Behind the planets of a robot joint's output stage, the free ends of three planet pins need support from the carrier. Depths run rearward from the ends of the carrier's posts; angles from the first pin.

- Pins: tails of 7.97 mm at radius 27.6 mm, at 0°, 120° and 240°, bearing from 0.9 to 3.6 mm.
- Posts: six M4 threads at radius 30 mm, 11° to each side of 60°, 180° and 300°, and three 4 mm dowels at radius 23 mm, at 60°, 180° and 300°.
- Peak load: up to 2,055 N on each tail, all in the same turning direction, either way.
- Room: a fixed bore of 75.4 mm outside; a 28 mm hub turning inside; another carrier turning from 4.5 mm.
- Low mass counts; it runs in grease.
- 500 a year.

The plate carries three tail loads back to the posts: 3 × 2,055 N × 27.6 mm = 170 N m. With no help from screw friction, each dowel takes 170 / (3 × 0.023) = 2,460 N. I choose 7075-T6 for strength at low mass and turn a disc 74.4 mm across with a 31 mm hole, 4 mm thick. It clears the fixed bore by 0.5 mm, the hub by 1.5 mm and the next carrier by 0.5 mm.

A tail presses on its hole with 2,055 / (7.97 × 2.7) = 95 MPa. Outside each pin hole 5.6 mm of metal remains, about as much as the fixed bore allows. Pin and dowel holes are reamed in one set-up, so that the load spreads over all three pins; the dowel holes have 0.03 mm of play. The M4 heads lie in 9.4 mm countersinks, because nothing may stand out toward the next carrier.

CAD program (CadQuery, mm):

```python
"""Output back plate.

z = 0 is the face that lies on the ends of the posts, and the rear is at z = -4: a depth of the brief is -z. The first pin lies on +x.
OUT_POSTS and OUT_PLATE_REAR are distances behind the joint's front face.
"""

from math import cos, radians, sin
import cadquery as cq


def polar(radius, angle):
    return (radius * cos(radians(angle)), radius * sin(radians(angle)))


def circle(radius, count, first=0, offsets=(0,)):
    return [polar(radius, first + 360 / count * k + offset) for k in range(count) for offset in offsets]


EDGE = 0.3
RIM_EDGE = 0.2
DOWEL_PLAY = 0.03
PLATE_SINK = 9.4
OUT_POSTS = 27
OUT_PLATE_REAR = 31
OUT_PLATE_THICKNESS = OUT_PLATE_REAR - OUT_POSTS
OUT_PLATE_BORE = 31

OUT_MODULE = 0.8
OUT_SUN_TEETH = 27
OUT_PLANET_TEETH = 42
PLANETS = 3
OUT_ORBIT = OUT_MODULE * (OUT_SUN_TEETH + OUT_PLANET_TEETH) / 2
OUT_PIN_TAIL = 8
BARREL_BORE = 75.4
OUT_PINS = circle(OUT_ORBIT, PLANETS)
OUT_PLATE_SCREWS, OUT_PLATE_DOWELS = circle(30, PLANETS, 60, (-11, 11)), circle(23, PLANETS, 60)

plate = (
    cq.Workplane("XY")
    .circle((BARREL_BORE - 1) / 2)
    .circle(OUT_PLATE_BORE / 2)
    .extrude(-OUT_PLATE_THICKNESS)
    .edges("%CIRCLE")
    .chamfer(RIM_EDGE)
)

# all holes are sunk from the rear
rear = cq.Plane(origin=(0, 0, -OUT_PLATE_THICKNESS), xDir=(1, 0, 0), normal=(0, 0, -1))
dowel = 4 + DOWEL_PLAY

plate = (
    cq.Workplane(rear)
    .add(plate.val())
    # screw holes
    .pushPoints(OUT_PLATE_SCREWS)
    .cskHole(4.5, PLATE_SINK, 90)
    # dowel holes
    .pushPoints(OUT_PLATE_DOWELS)
    .cskHole(dowel, dowel + 2 * EDGE, 90)
    # pin bores
    .pushPoints(OUT_PINS)
    .cskHole(OUT_PIN_TAIL, OUT_PIN_TAIL + 2 * EDGE, 90)
)

result = plate
```
